- Seat for two neighbouring joint blocks on the welded steel frame of a motion platform. 90 a year.
- Datum: the middle of the seat; +y points to the machine's centre.
- Below: two steel box tubes with level tops, one from y = -52 to -11, the other from y = 20 to 62. The frame is welded first and pulls slightly out of true.
- Above: two blocks centred at x = ±72.5, each with a sole 94 mm wide from y = -40 to 28.
- Each block has four M8 screws, 38 mm either side of its centre at y = 14 and -30. They reach 8 mm below the sole.
- Each block is placed by two 6 mm dowels, 38 mm either side of its centre at y = -1, held in the seat.
- Each block passes on up to 7.5 kN, acting 40 mm above the seat at y = 68.
- Indoors, painted frame, splashes.

The seat has to bridge a 31 mm gap between two tubes and still be flat and accurate after welding. I cut it by laser from S235 plate, which welds readily to the frame, and leave stock on top. Once welded, it is faced to 9.53 mm, tapped and reamed, so weld distortion doesn't reach the joints.

At 253 × 100 mm it lies 39 mm deep on the outer tube and 30 mm on the inner one, and leaves 7 mm outside the soles at each end. The eight M8 threads run right through, and the four at y = -30 go on through the outer tube's top wall, 3.2 mm thick. The screws use 8 mm of them, one diameter. The four dowel holes are reamed to 5.98 mm, so the pins press in and stay in the pad when a block is lifted off. The corners have a 2 mm radius.

The part in build123d (millimetres):

```python
"""Corner pad."""

from build123d import *

LOWER_R, LOWER_HALF = 649, 72.5
REAMED_FIT = 0.02  # interference of the dowels
PAD_W, PAD_L, PAD_T, PAD_R = 253, 100, 9.53, 717  # faced, drilled and reamed on the welded frame
REACH = 40  # from the joint's pin, where the load acts at y = 68, to the block's front face at y = 28
BLOCK_BOLTS = [(x, y) for x in (-38, 38) for y in (14, 58)]
BLOCK_DOWELS = [(x, 29) for x in (-38, 38)]
BLOCK_BOLT = 8
DOWEL = 6
PAD_BOLTS, PAD_DOWELS = ([(x + s * LOWER_HALF, PAD_R - LOWER_R - REACH - y) for s in (-1, 1) for x, y in holes] for holes in (BLOCK_BOLTS, BLOCK_DOWELS))

with BuildPart() as pad:
    with BuildSketch():
        RectangleRounded(PAD_W, PAD_L, 2)
    extrude(amount=PAD_T)
    with Locations(*PAD_BOLTS):
        Hole(BLOCK_BOLT / 2)
    with Locations(*PAD_DOWELS):
        Hole((DOWEL - REAMED_FIT) / 2)

result = pad.part
```
